- Closes the service opening in a robot's cast base, through which a fitter reaches a drive belt and grease plugs.
- Datum: centre of the opening, on its machined upright face.
- Opening: 88 mm wide, 96 mm high, corners of 20 mm radius.
- Threads in the base: four M4, at ±52 mm across and ±56 mm up.
- The machined face reaches 69 mm to each side and 72 mm up.
- A 3 mm NBR gasket lies between. It is squeezed to 2.3 mm at the screws and must keep at least 10 % of squeeze midway between them.
- Must keep out coolant jets to IP65 and come off with one hex key.
- 30 a year.

A flat plate does this job; what matters is its stiffness. The screws are 104 and 112 mm apart, and between them only the plate presses the rubber. I choose 5 mm of 5052 aluminium. Stiffness grows with the cube of thickness, so it is (5/3)³ = 4.6 times as stiff as a 3 mm lid.

The outline is 120 x 128 mm with 12 mm corners. That leaves 8 mm of plate from each screw's centre to the straight edges and 6.3 mm to the rounded corner. It covers the opening by 16 mm all round, and it stays within the machined face.

The four holes are 4.5 mm, which gives the M4 screws some play, so the lid needs no fitting. Laser cutting makes outline and holes in one go, without a tool. Powder coating protects the plate from coolant.

CAD program (build123d, mm):

```python
"""Hatch, drawn lying flat: x runs across the opening, y up and z outward. z = 0 is its inner face, which sits on the squeezed gasket, 2.3 outside the base's machined face."""

import math
from build123d import *

CLEAR = {3: 3.4, 4: 4.5, 5: 5.5, 6: 6.6, 8: 9, 10: 11, 12: 13.5, 16: 17.5}
HATCH = (44, 48)
HATCH_SCREWS = [(s * (HATCH[0] + 8), t * (HATCH[1] + 8)) for s in (1, -1) for t in (1, -1)]
BASE_LID_T = 5  # thickness, stiff enough to press the gasket between the screws


def sin(angle):
    return math.sin(math.radians(angle))


def cos(angle):
    return math.cos(math.radians(angle))


def point(axis, level, u, v):
    """The point at this level along an axis; u and v are the two other coordinates in the order X, Y, Z."""
    return {"X": (level, u, v), "Y": (u, level, v), "Z": (u, v, level)}[axis]


def rounded(x0, x1, y0, y1, r):
    return [(x1 - r, y1 - r, r), (x0 + r, y1 - r, r), (x0 + r, y0 + r, r), (x1 - r, y0 + r, r)]


def flank_angles(circles):
    """The direction in which the straight flank after each circle looks."""
    angles = []
    for (x0, y0, r0), (x1, y1, r1) in zip(circles, circles[1:] + circles[:1]):
        angles.append(math.degrees(math.atan2(y1 - y0, x1 - x0) - math.acos((r0 - r1) / math.hypot(x1 - x0, y1 - y0))))
    return angles


def on_arc(circles, k, angle, inset):
    x, y, r = circles[k % len(circles)]
    return (x + (r - inset) * cos(angle), y + (r - inset) * sin(angle))


def outline(circles, inset=0, axis="Z", level=0):
    """Arcs and straight flanks round the circles, as a belt would run."""
    angles, edges = flank_angles(circles), []
    for k, (_, _, r) in enumerate(circles):
        sweep = (angles[k] - angles[k - 1]) % 360 - (360 if r < 0 else 0)
        arc = [point(axis, level, *on_arc(circles, k, angles[k - 1] + sweep * f, inset)) for f in (0, 0.5, 1)]
        edges += [Edge.make_three_point_arc(*arc), Edge.make_line(arc[2], point(axis, level, *on_arc(circles, k + 1, angles[k], inset)))]
    return Wire(edges)


HATCH_LID = rounded(-HATCH[0] - 16, HATCH[0] + 16, -HATCH[1] - 16, HATCH[1] + 16, 12)
shape = HATCH_LID
t = BASE_LID_T
screws = HATCH_SCREWS
bores = ()

with BuildPart() as plate:
    with BuildSketch():
        add(Face(outline(shape)))
        for points, d in [(screws, CLEAR[4]), *bores]:
            with Locations(*points):
                Circle(d / 2, mode=Mode.SUBTRACT)
    extrude(amount=t)

result = plate.part
```
